- Job: closes an air regulator's top, holds its setting spring, carries knob and mounting. Heights are from the body joint.
- Body: 53 × 53 mm flange, four M4 threads at 35 × 44 mm. The diaphragm's edge, in a 46 mm recess, is clamped 1.2 mm below the joint.
- Spring: 22 mm. Its 28 mm plate, top at 2.3 mm, must stop at 3.3 mm.
- Nut: 24 mm hexagon, slides between 30 and 45.4 mm without turning.
- Screw: 8 mm journal; its 16 mm washer pushes up at 49.5 mm with 840 N.
- Mounting: sheet up to 3.5 mm with a 42.5 mm hole, under an M42 × 1.5 nut 5.7 mm high.
- Knob: two hooks at 16 mm radius, at 38.8 mm locked and 42.8 mm pulled. Pointed ribs at 15-degree pitch, from 11.8 mm radius outwards, have tips at 53.1 or 57.1 mm. Its 12 mm drive socket comes down inside them to 53 mm, where the bonnet must stop it when locked.
- Indicator ring: 33.6 mm bore, 4.3 mm high, at 27.7 mm.
- Leaked air must escape.
- 100,000 yearly.

So many functions on one axis call for a moulding. PA6 with 30% glass carries the steady spring load, and slides form the outside.

The thrust meets a roof 3.5 mm thick. Round the washer, 840 N on 182 mm² is 4.6 MPa in shear. Below it a hexagonal bore, 24.4 mm across flats and widening with draft, keeps the nut from turning. Six ribs under the bore end at 3.3 mm and stop the spring plate.

The flange is 11 mm high, cored from below, with pockets for the screw heads. A spigot reaches into the recess and presses the diaphragm's edge. The M42 neck is 3 mm thick over its threads, which run up to 21 mm, enough for the nut above a 3.5 mm sheet.

On the tower a bead of 16.35 mm radius lies between two grooves, so the knob's hooks snap to either position; a shoulder above stops them. A small barb holds the indicator ring. Twenty-four pointed teeth, up to 56.5 mm, catch the knob's ribs and clear them by 0.6 mm when it is pulled. A 2 mm hole vents the spring chamber.

The part in build123d (millimetres):

```python
"""Bonnet, drawn upright from the body joint. Names that end in _Z are heights from the ports' axis, 22 mm below that joint."""

from math import radians, tan
from build123d import *

NECK_THREAD = (42, 1.5)  # M42 x 1.5, for a 42.5 panel hole
SCREW_THREAD = (8, 1.25)
HALF = 26.5
TOP_Z = 22
FRONT_X, CORNER_X, PAD_Y = 20.3, 24.3, 15
SCREW_PITCH = (35, 44)
RECESS_R = 23
RECESS_Z = 18.8
RIM_T = 2
CLAMP_R = 18.8
PLATE_T = 3.5
RELIEF_LIFT = 1
BONNET_H, BONNET_POCKET, BONNET_POCKET_X = 11, 6, 12.3
NECK_H, COLLAR_R, RING_STEP = 21, 17.6, 27.7
RING = (35.6, 33.6, 4.3)  # outside, bore, height
TOWER_R, TOWER_H, CAP_R, CAP_H, ROOF_H, ROOF_T = 16.7, 49, 11.5, 56.5, 49.5, 3.5
HEX_AF, HEX_FROM, HEX_TO, LOCK_TEETH, VENT_H = 24.4, 30.5, 46, 24, 25.5
KNOB_Z = 50.3
KNOB_LIFT = 4
HOOK_R = 16
HOOK_H = 10.5
DETENT = 0.35
TOOTH_POINT = 1
HOOK_RELEASE, DETENT_RAMP = tan(radians(30)), tan(radians(35))  # off square, off the axis
SCREW_COLLAR = (16, 2.5)
PLATE_Z = RECESS_Z + RIM_T
UP = (Align.CENTER, Align.CENTER, Align.MIN)
CUT = Mode.SUBTRACT


def sketch(points, plane=Plane.XZ):
    """A closed outline; a third number rounds that corner."""
    with BuildSketch(plane) as outline:
        Polygon(*[p[:2] for p in points], align=None)
        for x, y, radius in [p for p in points if len(p) == 3]:
            fillet(outline.vertices().sort_by_distance((x, y, 0))[0], radius)
    return outline.sketch


def flange_outline(z):
    """The plan that body and bonnet share."""
    side = [(FRONT_X, -HALF, 2), (CORNER_X, -PAD_Y), (HALF, -PAD_Y, 0.6), (HALF, PAD_Y, 0.6), (CORNER_X, PAD_Y), (FRONT_X, HALF, 2)]
    return sketch(side + [(-x, -y, *r) for x, y, *r in side], Plane.XY.offset(z))


def lock_tooth(length, width, height, draft):
    """Pointed, so that the knob finds a gap at any setting"""
    with BuildPart() as tooth:
        with BuildSketch():
            Rectangle(length, width)
        extrude(amount=height - TOOTH_POINT, taper=draft)
        extrude(tooth.faces().sort_by(Axis.Z)[-1], TOOTH_POINT, taper=27)
    return tooth.part


neck_r, spigot, hook = NECK_THREAD[0] / 2, PLATE_Z - TOP_Z, KNOB_Z + HOOK_H - TOP_Z
ring_top, groove_r, rib_foot = RING_STEP + RING[2] + 0.25, HOOK_R - 0.15, PLATE_Z + PLATE_T + RELIEF_LIFT - TOP_Z
bead_r, ramp, pulled = HOOK_R + DETENT, (HOOK_R + DETENT - groove_r) / DETENT_RAMP, hook + KNOB_LIFT
with BuildPart() as room:  # spring chamber
    revolve(sketch([(0, spigot), (CLAMP_R + 0.3, spigot), (CLAMP_R, spigot + 0.5), (neck_r - 3, BONNET_H), (neck_r - 3.2, NECK_H - 2),
                    (14.7, NECK_H + 1.5), (14.5, HEX_FROM), (0, HEX_FROM)]), Axis.Z)
    with BuildSketch(Plane.XY.offset(rib_foot)), PolarLocations(HEX_AF / 2 + 0.5, 6):  # ribs that stop the spring plate
        Rectangle(8, 1.8, align=(Align.MIN, Align.CENTER))
    extrude(amount=HEX_FROM - rib_foot, taper=-0.55, mode=CUT)
    with BuildSketch(Plane.XY.offset(HEX_TO)):
        RegularPolygon(HEX_AF / 2, 6, major_radius=False, rotation=30)
    extrude(amount=HEX_FROM - HEX_TO, taper=-0.55)
    with Locations((0, 0, HEX_TO)):
        Cone(SCREW_COLLAR[0] / 2 + 0.5, SCREW_COLLAR[0] / 2 + 0.3, ROOF_H - HEX_TO, align=UP)
        Cylinder(SCREW_THREAD[0] / 2 + 0.15, CAP_H - HEX_TO, align=UP)
with BuildPart() as bonnet:
    extrude(flange_outline(0), BONNET_H, taper=0.6)
    with BuildSketch(Plane.XY.offset(BONNET_POCKET)):  # pockets for the screw heads
        with GridLocations(2 * BONNET_POCKET_X + 20, 2 * PAD_Y + 22, 2, 2):
            RectangleRounded(20, 20, 5)
    extrude(amount=BONNET_H - BONNET_POCKET, taper=-1, mode=CUT)
    with BuildSketch():  # coring
        RectangleRounded(2 * HALF - 3.6, 2 * PAD_Y - 4, 1.5)
        RectangleRounded(2 * BONNET_POCKET_X - 4, 2 * HALF - 3.6, 1.5)
        Circle(RECESS_R - 0.1, mode=CUT)
    extrude(amount=BONNET_H - 3, taper=1, mode=CUT)
    revolve(sketch([(RECESS_R - 0.1, 0), (HALF - 1.9, 0), (HALF - 2.05, BONNET_POCKET - 2.5), (RECESS_R + 0.1, BONNET_POCKET - 2.5)]), Axis.Z, mode=CUT)
    revolve(sketch([(0, spigot), (RECESS_R - 0.4, spigot), (RECESS_R - 0.1, spigot + 0.3), (RECESS_R - 0.1, 0), (neck_r, 0), (neck_r, NECK_H - 0.8), (neck_r - 0.8, NECK_H),
                    (COLLAR_R, NECK_H + 2.5), (COLLAR_R, RING_STEP), (TOWER_R, RING_STEP),
                    (TOWER_R, ring_top), (RING[1] / 2 + 0.35, ring_top), (TOWER_R, ring_top + 0.85),  # barb for the indicator ring
                    (TOWER_R, hook - 2.2), (groove_r, hook - 1.1), (groove_r, hook - 0.15), (bead_r, hook - 0.15 + ramp),  # locked, then the detent bead
                    (bead_r, pulled - 0.5 - ramp), (groove_r, pulled - 0.5), (groove_r, pulled + (groove_r - HOOK_R) * HOOK_RELEASE),
                    (TOWER_R, pulled + (TOWER_R - HOOK_R) * HOOK_RELEASE), (TOWER_R - 0.2, TOWER_H - 2), (TOWER_R - 1.2, TOWER_H),
                    (CAP_R, TOWER_H), (CAP_R - 0.1, CAP_H), (CAP_R - 2.4, CAP_H), (CAP_R - 2.5, ROOF_H + ROOF_T, 0.8), (0, ROOF_H + ROOF_T)]), Axis.Z)
    with Locations((0, 0, TOWER_H)), PolarLocations(CAP_R + 0.2, LOCK_TEETH, 180 / LOCK_TEETH):
        add(lock_tooth(3.4, 1.4, CAP_H - TOWER_H, 1))
    add(room.part, mode=CUT)
    with GridLocations(*SCREW_PITCH, 2, 2):
        Cylinder(2.25, BONNET_H, align=UP, mode=CUT)
    with Locations(Plane.ZX * Pos(VENT_H, 0)):  # vent
        Cylinder(1, HALF, align=UP, mode=CUT)

result = bonnet.part
```
